- Closes a round hand opening, 96 mm wide, in the underside of a robot's cast wrist. Cables and air hoses run behind it.
- Seat: flat, machined, 144 mm across and centred on the opening (the datum). Nothing may overhang it.
- The seat has six M5 threads, evenly spaced on a 120 mm circle.
- The cable space is not sealed, so the joint need not be tight.
- Load: a hand or tool pressing on the middle with 200 N over a patch 20 mm wide.
- Surroundings: indoor plant, oil mist and dust. It is seen with the painted casting.
- It comes off for service.
- Yearly need: 300.

A flat seat and no sealing duty call for nothing more than a disc. It is laser-cut from 3.04 mm DC01 sheet in one step, with no bends and no tooling, and painted to go with the casting.

The diameter is 140 mm, so the rim stays 2 mm inside the seat. Six 5.5 mm holes on the 120 mm circle clear the M5 screws and leave 7 mm of sheet to the rim.

The thickness is ample. For 200 N on a 20 mm patch, with the plate resting on the opening's 48 mm radius, the stress is 3 × 200 / (2π × 3.04²) × (1.3 × ln 4.8 + 1), about 31 MPa. The cover stays flat under a hand, and the screws can be tightened often without dishing it. The holes are evenly spaced, so it goes back on in any of six positions.

The part in CadQuery (millimetres):

```python
"""Wrist cover."""

import cadquery as cq

CLEAR = {4: 4.5, 5: 5.5, 6: 6.6, 8: 9, 10: 11, 12: 13.5, 16: 17.5, 24: 25}
SHEET_T = 3.04

cover = (
    cq.Workplane("XY")
    .circle(70)
    .polarArray(60, 0, 360, 6)
    .circle(CLEAR[5] / 2)
    .extrude(SHEET_T)
)

result = cover
```
